- Drives the propeller's gear wheel from a small motor; four per drone, 200,000 a year.
- Datum: front face of the motor; the shaft points up.
- Shaft: 1 mm, ends 4 mm up, with a knurl 0.05 mm proud. A boss round it is 0.5 mm high.
- Wheel: acetal, 58 teeth, module 0.3, 20°, profile shift -0.3, teeth from 1.4 to 3.5 mm up. The centres are 10.38 mm apart, 0.03 mm of it play.
- The wheel is pushed into mesh from above, after the motor is in.
- The pinion, already on the motor, passes through a 4.5 mm hole as the motor is fitted.
- Torque up to 2.1 mN·m, speed about 33,000 rpm, no lubrication.

The centre distance leaves room for 11 teeth: 0.3 x (58 + 11)/2 = 10.35 mm, plus the play. So few teeth would be badly undercut, so I shift the profile by +0.3, which matches the wheel and thickens the roots. The tip circle becomes 4.1 mm and still passes the 4.5 mm hole.

Tooth force is 2.1/1.65 = 1.3 N, little enough for plastic. I mould it in nylon, which runs dry and quietly against acetal. Brass would need cutting.

It is 3 mm long, from 1 to 4 mm up the shaft, so it overlaps the wheel at both ends and finishes flush with the shaft. The presser simply stops at the shaft's end.

The bore is 0.99 mm and the knurl bites into it. About 0.87 mm of nylon remains between bore and tooth root. The bore has a lead-in below, and the teeth are chamfered on top, where the wheel slides in.

CAD program (CadQuery, mm):

```python
"""Pinion. Its origin is on its lower end, 1 mm above the motor's front face. It is pressed on until the ram meets the end of the motor's shaft."""

import math
import cadquery as cq

LEAD_IN = 0.3
MODULE = 0.3
PINION_TEETH = 11
SHIFT = 0.3
TOOTH_LEAD_IN = 0.25
PINION_H = 3
PINION_BORE = 0.99


def polar(r, angle):
    return r * math.cos(math.radians(angle)), r * math.sin(math.radians(angle))


def teeth(count, shift):
    """Involute spur teeth at 20 degrees, the first on +x."""
    pitch, pressure = MODULE * count / 2, math.radians(20)
    base, tip, root = pitch * math.cos(pressure), pitch + MODULE * (1 + shift), pitch - MODULE * (1.25 - shift)
    involute = lambda a: math.tan(a) - a
    thick = MODULE * (math.pi / 2 + 2 * shift * math.tan(pressure))
    half = lambda r: math.degrees(thick / (2 * pitch) + involute(pressure) - involute(math.acos(min(base / r, 1))))
    start, step = max(base, root), 360 / count
    middle = (start + tip) / 2
    outline = cq.Workplane("XY").moveTo(*polar(root, -half(start)))
    for k in range(count):
        a = k * step
        if root < start:
            outline = outline.lineTo(*polar(start, a - half(start)))
        outline = (
            outline
            .threePointArc(polar(middle, a - half(middle)), polar(tip, a - half(tip)))
            .threePointArc(polar(tip, a), polar(tip, a + half(tip)))
            .threePointArc(polar(middle, a + half(middle)), polar(start, a + half(start)))
        )
        if root < start:
            outline = outline.lineTo(*polar(root, a + half(start)))
        outline = outline.threePointArc(polar(root, a + step / 2), polar(root, a + step - half(start)))
    return outline.close()


def tooth_lead_in(count, shift, z, way):
    """The cutter that chamfers the ends of the teeth at z, where they slide into mesh; the teeth that it cuts lie above (1) or below (-1) z."""
    tip = MODULE * (count / 2 + 1 + shift)
    return (
        cq.Workplane("XZ")
        .polyline([
            (tip - 2 * TOOTH_LEAD_IN, z),
            (tip + 2 * TOOTH_LEAD_IN, z),
            (tip + 2 * TOOTH_LEAD_IN, z + 2 * TOOTH_LEAD_IN * way),
        ])
        .close()
        .revolve(360, (0, 0, 0), (0, 1, 0))
    )


bore_r = (PINION_BORE + LEAD_IN) / 2
bore_lead_in = cq.Solid.makeCone(bore_r, bore_r - LEAD_IN * math.tan(math.radians(35)), LEAD_IN)

result = (
    teeth(PINION_TEETH, SHIFT)
    .extrude(PINION_H)
    .faces(">Z").workplane(origin=(0, 0, 0))
    .hole(PINION_BORE)
    .cut(tooth_lead_in(PINION_TEETH, SHIFT, PINION_H, -1))
    .cut(cq.Workplane(obj=bore_lead_in))
)
```
